One screw drives both fingers of a robot gripper and must hold them when power fails. Lengths run from its lower end, z = 0.
- Motor shaft: Ø6 with a flat, enters 8 mm from below; it floats 0.3 mm lengthwise in the motor, and may take no thrust
- Lower thrust bearing, bore 6, outside 12: its washer bears at z = 0
- Upper thrust bearing, the same, 4.5 mm high: its seat is at z = 37.7; about 0.1 mm of float
- Bush above it: bore 6, z = 37.9 to 43.9
- Two bronze toothed sectors, module 1, 49 teeth to a full circle, 20° pressure angle, 7.5 mm wide; pivots 30.6 mm from the axis on opposite sides, at z = 22.4
- Thrust 1,100 N upward when gripping; 1.3 N m from the motor
- Greased; 2,000 a year

A 49-tooth wheel of module 1 has a pitch radius of 24.5 mm, which leaves 6.1 mm for the worm's. With one start the lead is 3.14 mm and the lead angle 4.7°. At a friction of 0.1 the thread locks, so the fingers stay shut without current.

Steel on bronze needs a hard, smooth thread. The piece is turned from 42CrMo4, its thread cut with a form tool, hardened above the hub and polished. The thread is 16 mm long, centred on the pivots' height. Its groove starts at z = 13, where the thread rises from the shank; there the form tool's edge reaches down to 11.8, clear of the shank and 2.3 mm above the hub. One more turn below would start at z = 9.8 and cut up to 0.8 mm into the hub's upper edge, where the form tool would strike. Sectors on opposite sides cancel each other's sideways push, so the Ø9.4 shank is hardly bent.

The Ø14 hub has a 9 mm deep socket, which leaves 1 mm beyond the motor shaft's end, and an M4 set screw for the shaft's flat. Its lower face covers the thrust bearing's washer. At the top, a shoulder at z = 33.08 leaves 0.12 mm of float, and a Ø5.98 ground journal runs through the bearing into the bush.

The part in build123d (millimetres):

```python
"""Worm. One right-hand start; a groove crosses the +x side at the height of the sectors' pivots."""

from math import pi, radians, tan
from build123d import *

LEAD_IN = 0.4
TIGHT = 0.02
DRAFT = 1.4
BODY_TOP = 40
KNUCKLE_PIVOT = (30.6, 65.7)
MODULE = 1
WHEEL_TEETH = 49
PRESSURE_ANGLE = 20
WHEEL_R = MODULE * WHEEL_TEETH / 2
WORM_R, WORM_LEAD = KNUCKLE_PIVOT[0] - WHEEL_R, pi * MODULE
WORM_THREAD, WORM_SHANK, WORM_JOURNAL, WORM_HUB, WORM_SOCKET, SET_SCREW_Z = 16, 9.4, 10.5, (14, 9.5), 9, 4.5
THRUST_BEARING = (6, 12, 4.5)
THRUST_SINK = 1.2
WORM_FLOAT = 0.12
WORM_START = BODY_TOP - THRUST_SINK + THRUST_BEARING[2]
BRIDGE_SEAT = 81
MOTOR_SHAFT = 6


def lean(length, angle=DRAFT):
    return length * tan(radians(angle))


def outline(corners, plane=Plane.XY):
    """A sketch through corners (x, y). A third number rounds that corner, or chamfers it if it is negative."""
    with BuildSketch(plane) as sketch:
        with BuildLine():
            Polyline([c[:2] for c in corners], close=True)
        make_face()
        for x, y, size in (c for c in corners if len(c) == 3):
            corner = sketch.vertices().sort_by_distance((x, y, 0))[0]
            fillet(corner, size) if size > 0 else chamfer(corner, -size)
    return sketch.sketch


def half_section(corners):
    """The half section (r, z) of a round piece."""
    return outline(corners, Plane.XZ)


def bores(seats, d, depth, countersink=0):
    """Cuts holes down the z axis of each seat."""
    mouth = [(d / 2, (d - countersink) / 2), (countersink / 2 + 0.1, 0.1)] if countersink else [(d / 2, 0.1)]
    cutter = revolve(half_section([(0, 0.1), (0, -depth), (d / 2, -depth), *mouth]), mode=Mode.PRIVATE)
    with Locations(seats):
        add(cutter, mode=Mode.SUBTRACT)


def radial(r, angle, z):
    """A seat on a cylinder, looking outward."""
    return Rot(0, 0, angle) * Pos(r, 0, z) * Rot(0, 90, 0)


WORM_MIDDLE, WORM_SHOULDER = KNUCKLE_PIVOT[1] - WORM_START, BRIDGE_SEAT - THRUST_BEARING[2] - WORM_START - WORM_FLOAT
WORM_ROOT_GAP = WORM_LEAD / 2 - 2 * lean(1.2 * MODULE, PRESSURE_ANGLE)
SET_SCREW_SEAT = radial(WORM_HUB[0] / 2, 0, SET_SCREW_Z)


def worm_blank(stock=0):
    r, tip, start, end = WORM_SHANK / 2, WORM_R + MODULE, WORM_MIDDLE - WORM_THREAD / 2, WORM_MIDDLE + WORM_THREAD / 2
    journal_r, top, (hub, hub_length) = (THRUST_BEARING[0] - TIGHT) / 2 + stock, WORM_SHOULDER + WORM_JOURNAL, WORM_HUB
    with BuildPart() as piece:
        revolve(half_section([(0, WORM_SOCKET), (MOTOR_SHAFT / 2, WORM_SOCKET), (MOTOR_SHAFT / 2, 0, -0.3), (hub / 2, 0, -0.3), (hub / 2, hub_length, -0.3), (r, hub_length, 0.5),
                              (r, start + 1 - tip + r), (tip, start + 1), (tip, end, -1), (r, end),
                              (r, WORM_SHOULDER), (journal_r, WORM_SHOULDER), (journal_r, top, -LEAD_IN), (0, top)]))
    return piece.part


root, tip = WORM_R - 1.2 * MODULE, WORM_R + MODULE + 0.2
narrow, wide = WORM_ROOT_GAP / 2, WORM_ROOT_GAP / 2 + lean(tip - root, PRESSURE_ANGLE)
with BuildPart() as piece:
    add(worm_blank())
    turn = sweep(half_section([(root, -narrow), (tip, -wide), (tip, wide), (root, narrow)]), Edge.make_helix(WORM_LEAD, WORM_LEAD, WORM_R),
                 is_frenet=True, mode=Mode.PRIVATE)
    for k in range(-3, 3):  # the lowest turn starts clear of the hub, which the form tool must not strike
        add(Pos(0, 0, WORM_MIDDLE + k * WORM_LEAD) * turn, mode=Mode.SUBTRACT)
    bores([SET_SCREW_SEAT], 4, WORM_HUB[0] / 2)

result = piece.part
```
